Oil line from a valve box to the hose of a drive wheel, along the front of a float. Datum: the line's end inside the valve box fitting; x toward the wheel, y toward the float, z away from the deck.

- Start: cutting-ring fitting for 8 mm tube, opening toward -y.
- Finish: a union for the same tube at (692, -112, -126), entered along +x.
- On the way it lies in two saddles with 8.2 mm slots, at x = 134 and 614, both at y = -104, z = -138. Each saddle is 12 mm thick.
- The float's face is 9 mm behind the saddle line and leans back at 58°.

Both fittings grip 10 mm of tube and need straight tube beyond the nut. Pressure is up to 210 bar, 3 l/min in either direction. Sea spray and immersion. Six a year.

The size is set by the fittings: 8 mm tube. With a 1 mm wall in stainless 316, 210 bar gives 21 × 8 / 2 = 84 MPa of hoop stress. At 3 l/min the oil moves at 1.8 m/s in the 6 mm bore.

Four bends of 16 mm radius make the route, so one former does them all. The first leg is 38 mm from the tube's end to the corner, of which about 28 mm stays straight: 10 mm in the fitting and 18 mm beyond its nut. The tube then slants down to the saddle line at x = 39, well before the first saddle. It runs straight through both.

Just past the second saddle it steps 8 mm forward and 12 mm up to reach the union. The last leg is 34 mm, of which about 30 mm stays straight for the nut. Along the float the tube keeps 5 mm clear of the face.

The part in CadQuery (millimetres):

```python
"""Upper wheel pipe."""

from math import radians, tan
import cadquery as cq

DECK_TOP = 270
ROOF_SLOPE = 13.5
ROOF_APEX = 253
BOX_X = 433
BOX_Y = 300
BOX_W = 280
BOSS_PROUD = 0.5
LEVEL_B = 23
WHEEL_VALVE = -66
PIPE_D = 8
PIPE_WALL = 1
PIPE_BEND = 16
FITTING_L = 24
PIPE_GRIP = 10
PIPE_RUNS = [(42, 319), (27, 297)]  # y and z of the two wheel pipes along the front
UNION_RUNS, JOGGLE_X = [(34, 331), (17, 303)], (-254, -284, -318)  # past the last saddle they step off the float, so that a 17 mm spanner goes round each union

ON_DECK = cq.Location((0, 0, DECK_TOP))
ROOF = cq.Location((BOX_X, BOX_Y, ROOF_APEX - BOX_X * tan(radians(ROOF_SLOPE))), (0, 1, 0), ROOF_SLOPE)
BOX = ON_DECK * ROOF * cq.Location((0, 0, BOSS_PROUD))


def from_port(x, h, length):
    """A pipe's end in its fitting on the valve box, and its first corner."""
    return [
        (BOX * cq.Location((x, -BOX_W / 2 - z, h))).toTuple()[0]
        for z in (FITTING_L - PIPE_GRIP, length)
    ]


def to_union(index):
    return [(JOGGLE_X[0], *PIPE_RUNS[index]), *[(x, *UNION_RUNS[index]) for x in JOGGLE_X[1:]]]


WHEEL_PIPE = [
    cq.Vector(*p)
    for p in [*from_port(WHEEL_VALVE, LEVEL_B, 52), (335, *PIPE_RUNS[0]), *to_union(0)]
]


def bent(corners, radius, d, wall):
    """Tube bent through these corners."""
    path = cq.Wire.makePolygon(corners).fillet(radius)
    start = cq.Plane(origin=corners[0], normal=corners[1] - corners[0])
    return cq.Workplane(start).circle(d / 2).circle(d / 2 - wall).sweep(path)


def make_wheel_pipe():
    """A pipe from its end in the valve box."""
    return bent([p - WHEEL_PIPE[0] for p in WHEEL_PIPE], PIPE_BEND, PIPE_D, PIPE_WALL)


result = make_wheel_pipe().mirror("YZ", (0, 0, 0))
```
